A robot joint needs a removable cover over its drive electronics, proof against splashes, dust and knocks from people working beside it; 12,000 are needed a year. Heights count along the joint's axis from the housing's front mouth: the housing is 118 mm in diameter and ends in a rim slanted by 21°, which crosses the axis at 97 mm and is highest at 0°. On that rim lie a gasket, 1.35 mm thick when squeezed, and inside it a lip 2.6 mm high and 113.6 mm wide across the slope, which the cover must pass as it comes on along the axis. Three M3 threaded posts on a 92 mm circle at 0°, 135° and 225° end at 121.6 mm, and take screws 6 mm long with 5.7 mm heads and an O-ring under the head.

The cover has to seal on a slanted rim yet be pulled down by three posts parallel to the axis. At 12,000 a year it is injection moulded, in ASA, which is tough and keeps its colour in daylight.

The wall is 2.2 mm. At the rim the cover is 118.6 mm across, 0.3 mm proud of the housing all round, and its inside clears the lip by 0.3 mm. The slope fades from 21° at the rim to 2° at the top, so the top lies almost square to the axis at about 135 mm. The sides taper inward for draft, and the corner, rounded by 20 mm at 90° and 270° and by about 4 mm at 0°, where the side is shortest, leaves no sharp edge for people to meet.

Each screw sits in a well 6.2 mm wide inside an 8.8 mm boss. The boss reaches down to its post with a 2.2 mm floor, so tightening clamps solid plastic and doesn't bend the roof, and the screw's O-ring seals its hole on that floor. Its 1.3 mm wall is thinner than the roof, which limits sink marks, and boss and well open upward by 1.5° a side.

The model, in build123d:

```python
"""Large cap."""

import math
from functools import cache
from types import SimpleNamespace
from build123d import *

UPPER_ARM_OFFSET = 138  # beside axis 1
WRIST_LINK = 99.7  # axis 4 to axis 6
RATIO = 101  # 202 teeth on the output, 200 on the fixed flexspline
GEAR_EFFICIENCY = 0.65
GAP = 0.5  # between a housing's mouth and the rim that it turns against
CLIP_ROOM = 2
CLEARANCE = {2.5: 2.9, 3: 3.4, 4: 4.5, 5: 5.5, 6: 6.6, 8: 8.5}
LARGE_RIM = SimpleNamespace(bore=104, width=13, seat=113.6, band=116.6, hole=6.8, screw=5, length=14, count=8, dowel=4, dowel_length=10)
SMALL_RIM = SimpleNamespace(bore=66, width=7.5, seat=73.2, band=75.6, hole=3.9, screw=3, length=10, count=6, dowel=3, dowel_length=8)
LARGE = SimpleNamespace(
    name="Large", rim=LARGE_RIM, barrel=118, branch=115, centre=64, blend=6, cap_rim=33,
    cap_top=71, cap_taper=2.5, cap_crown=3.5, cap_corner=20, cap_tilt=2,  # heights of the cap are over centre, which lies 64 above the housing's mouth
    room=109, waist=113, pocket_floor=19, notch=(50, 24, 57),  # cast hollows, the barrel inside the branch; the cable notch: from x, width, from z
    cells=(92, 108), web=(50, 53),  # cored out round the stator, from both sides of a web: diameters, heights
    gear=25, spline=85, spline_width=10, teeth=63.5, hat=2.5, collar=5, skirt=92, track=100, gap_seal=111, tight=0.04,  # strain wave gear and gap seal
    cross=110, cross_bore=68, cross_track=91, cross_width=20.5, cross_at=9, cross_pilot=1.5,  # crossed roller bearing
    screw=4, gear_circle=102, gear_count=12, gear_length=35, output_circle=77, output_length=25, output_seat=-9,
    seat=37, back=76, plate=6, plate_d=100, hub=44,  # faces of the stator ring, and the bearing plates on them
    stator=85, stack=23, winding=5.5, stack_at=44, air_gap=63, rotor=51, shoulder=83,  # frameless motor
    ball="6805", ball_bore=25, ball_d=37, ball_width=7, ball_ring=28.8, washer=(32, 0.4, 1.7, 3.1),  # wave washer: bore, sheet, working height, free height
    seal=32, nose_seal=32, seal_width=4, shaft_bore=20.5, tube=19, tube_bore=16, guide_bore=13.5, nose_press=0.06, tail_press=0.06,  # press: interference at an end of the cable tube
    encoder=41, star=68, scallop=30, star_hub=31, waves=1, pin_circle=62, lead_circle=73, lead_hole=8,  # waves: height of the tolerance ring's
    circlip=SimpleNamespace(thick=1.2, groove=22.9, back=3, lug=4.4, gap=4.2, eye=2),  # DIN 471
    ball_clip=SimpleNamespace(thick=1.2, groove=23.9, back=3, lug=4.4, gap=4.2, eye=2), ball_shield=34,  # DIN 471 at the front bearing, and the bearing's recessed shield, over which its lugs turn
    post_circle=92, posts=(0, 135, 225), plate_screws=(60, 180, 300), board=100, board_hole=18,
    solenoid=16, stud=8, stud_length=7, pin=5,  # brake unit
    shaft_socket=(31, 180),  # radius and angle on the board
    leads=dict(branch=(46, 22, -10, 24.5, 16), motor=(49, 328, 0, 35, 12), brake=(52, 90, 90, 9, 0), encoder=(52, 270, 270, 9, 0)),
    motor_pegs=[(10.05, -4.2), (10.05, 4.2)], motor_plug_height=5.5, phase_wire=2, motor_rpm=3200, peak_amps=20,  # Mini-Fit socket
    torque=2.4, gear_rated=87, gear_average=140, peak=150, slip=2)  # N m: motor all day, gear at 2000 rpm, gear all day, joint's limit, slip of the brake star
SMALL = SimpleNamespace(
    name="Small", rim=SMALL_RIM, barrel=76, branch=74, centre=45, blend=6, cap_rim=26,
    cap_top=62.5, cap_taper=1.5, cap_crown=2, cap_corner=7, cap_tilt=-1,
    room=67, waist=71, pocket_floor=11, notch=(31, 14, 43), cells=(56, 66), web=(36, 39),
    gear=14, spline=50, spline_width=6, teeth=35.6, hat=2, collar=4, skirt=56, track=62, gap_seal=71, tight=0.03,
    cross=70, cross_bore=38, cross_track=54, cross_width=15, cross_at=7, cross_pilot=1,
    screw=3, gear_circle=64, gear_count=8, gear_length=25, output_circle=44, output_length=16, output_seat=-4.5,
    seat=27, back=53, plate=5, plate_d=63, hub=29,
    stator=50, stack=14, winding=4, stack_at=32, air_gap=35, rotor=26, shoulder=48.8,
    ball="6802", ball_bore=15, ball_d=24, ball_width=5, ball_ring=17.9, washer=(20.5, 0.25, 1.3, 2.3),
    seal=21, nose_seal=20, seal_width=3, shaft_bore=11, tube=10, tube_bore=8, guide_bore=6.3, nose_press=0.05, tail_press=0.04,
    encoder=26, star=44, scallop=18, star_hub=20, waves=0.75, pin_circle=39, lead_circle=42, lead_hole=6,
    circlip=SimpleNamespace(thick=1, groove=13.4, back=2.1, lug=3.5, gap=3.3, eye=1.7),
    ball_clip=SimpleNamespace(thick=1, groove=14.3, back=2.2, lug=3.6, gap=3.3, eye=1.7), ball_shield=22,
    post_circle=56, posts=(60, 180, 300), plate_screws=(0, 120, 240), board=65, board_hole=10,
    solenoid=11, stud=5, stud_length=6, pin=4,
    shaft_socket=(26, 150),
    leads=dict(branch=(29, 12, -22, 24.5, 20), motor=(30.5, 334, 0, 21.5, 8), brake=(31.5, 100, 100, 7.5, 5), encoder=(31.5, 270, 270, 7.5, 7)),
    motor_pegs=[(4.32, 0)], motor_plug_height=2.5, phase_wire=1.4, motor_rpm=3800, peak_amps=5,  # Micro-Fit socket
    torque=0.42, gear_rated=7.8, gear_average=11, peak=28, slip=0.3)
LARGE.reach = UPPER_ARM_OFFSET - LARGE.centre - GAP  # barrel axis to the branch's rim
SMALL.reach = WRIST_LINK - SMALL.centre - GAP
CAP_SLOPE, CAP_LIP, CAP_SECTIONS = 21, 0.3, 24
CAP_WALL = 2.2
CAP_BOSS, CAP_WELL, CAP_DRAFT = 8.8, 6.2, 1.5
GASKET = 2
GASKET_SQUEEZE = 0.65
BALL_LIP = 1.5
GEAR_ROOM = 1.5  # in front of the wave generator
TUBE_BOSS = 2
TUBE_STOP = 1
GUARD_WALL = 1.2
GUARD_PLAY = 1.4
GUARD_EAR = (7, 2)
POST = 3
BOARD_POST = 30
CAP_POST = 8
BOARD = 1.6
SLIP_SQUEEZE = 0.04
for size in (LARGE, SMALL):
    size.spline_at = size.cross_at - size.cross_pilot - size.spline_width
    size.hat_at = size.cross_at + size.cross_width
    size.deck = size.back + size.plate  # outer face of the rear plate
    size.plate_room = size.plate_d + 1.5
    size.front_ball = size.seat - size.ball_width
    size.seal_at = size.front_ball - CLIP_ROOM - size.seal_width  # the shaft seal, flush with the front plate's nose
    size.rear_ball = size.deck - BALL_LIP - size.washer[2] - size.ball_width
    size.board_at = size.deck + BOARD_POST
    size.cap_seat = size.board_at + BOARD + CAP_POST
    size.reader_at = size.encoder / 2 - 3.5  # output readers
    size.hub_seat = size.ball_bore - 1  # nose seal, wave generator and tolerance ring on the rotor shaft
    size.nose_floor = size.spline_at - GEAR_ROOM - size.seal_width  # of the nose seal's seat in the output flange
    size.star_bore = size.hub_seat + 2 * (size.waves - SLIP_SQUEEZE)
    size.output_screws = 2 * size.rim.count
    size.tube_at = -GAP - size.rim.width - TUBE_BOSS + TUBE_STOP  # the cable tube's front end
    size.gap_seal_width = size.collar - 1
    size.guard = size.star + 2 * (GUARD_PLAY + GUARD_WALL)  # at its foot
    size.guard_circle = size.guard + GUARD_EAR[0]
    size.rated = min(size.torque * RATIO * GEAR_EFFICIENCY, size.gear_average)  # what the joint holds all day


def polar(radius, angle, z=0):
    return (radius * math.cos(math.radians(angle)), radius * math.sin(math.radians(angle)), z)


def circle_of(diameter, angles, z=0):
    return [polar(diameter / 2, angle, z) for angle in angles]


def section(*corners):
    """Half section of a round piece, from corners (diameter, z); a third number chamfers that corner, a fourth rounds it."""
    with BuildSketch(Plane.XZ) as half:
        Polygon(*[(corner[0] / 2, corner[1]) for corner in corners], align=None)
        for diameter, z, *edge in corners:
            if edge:
                vertex = half.vertices().sort_by_distance((diameter / 2, z, 0))[0]
                fillet(vertex, edge[1]) if len(edge) > 1 else chamfer(vertex, edge[0])
    return half.sketch


def slanted(height, tilt):
    """A plane through the joint's axis at that height, rising toward 0°."""
    rise, run = math.sin(math.radians(tilt)), math.cos(math.radians(tilt))
    return Plane((0, 0, height), x_dir=(run, 0, rise), z_dir=(-rise, 0, run))


def cap_start(size):
    """Height of the cap's rim, on its squeezed gasket."""
    return size.cap_rim + (GASKET - GASKET_SQUEEZE) / math.cos(math.radians(CAP_SLOPE))


@cache
def cap_body(size_name, wall=0):
    """The cap's outside, or with a wall the room inside it, which runs past the rim. Its sections lean less the higher they lie."""
    size = SIZES[size_name]
    start, rim = cap_start(size), size.barrel / 2 + CAP_LIP
    with BuildLine() as profile:
        FilletPolyline((rim, start), (rim - size.cap_taper, size.cap_top - size.cap_crown), (rim / 5, size.cap_top), radius=size.cap_corner)
    with BuildPart() as body:
        for k in range(CAP_SECTIONS + 1):
            at, course = profile.wire() @ (k / CAP_SECTIONS), profile.wire() % (k / CAP_SECTIONS)
            tilt = CAP_SLOPE + (size.cap_tilt - CAP_SLOPE) * (at.Y - start) / (size.cap_top - start)
            radius, height = at.X - wall * course.Y, at.Y + wall * course.X - (0.5 if wall and k == 0 else 0)
            with BuildSketch(slanted(size.centre + height, tilt)):
                Ellipse(radius / math.cos(math.radians(tilt)), radius)
        loft()
    return body.part


def cap_bosses(size):
    flare = 2 * 20 * math.tan(math.radians(CAP_DRAFT))
    with BuildPart() as boss:
        revolve(section((0, 0), (CAP_BOSS, 0), (CAP_BOSS + flare, 20), (0, 20)), Axis.Z)
    with BuildPart() as well:
        revolve(section((0, 0), (CLEARANCE[POST], 0), (CLEARANCE[POST], CAP_WALL), (CAP_WELL, CAP_WALL), (CAP_WELL + flare, CAP_WALL + 20), (0, CAP_WALL + 20)), Axis.Z)
    places = [Pos(at) for at in circle_of(size.post_circle, size.posts, size.cap_seat)]
    return [place * boss.part for place in places], [place * well.part for place in places]


def cap_room(size):
    """The hollow under the cap, less its screw bosses."""
    with BuildPart() as room:
        add(cap_body(size.name, CAP_WALL))
        add(cap_bosses(size)[0], mode=Mode.SUBTRACT)
    return room.part


SIZES = {"Large": LARGE, "Small": SMALL}
size = LARGE

with BuildPart() as cap:
    add(cap_body(size.name))
    add([cap_room(size), *cap_bosses(size)[1]], mode=Mode.SUBTRACT)

result = cap.part
```
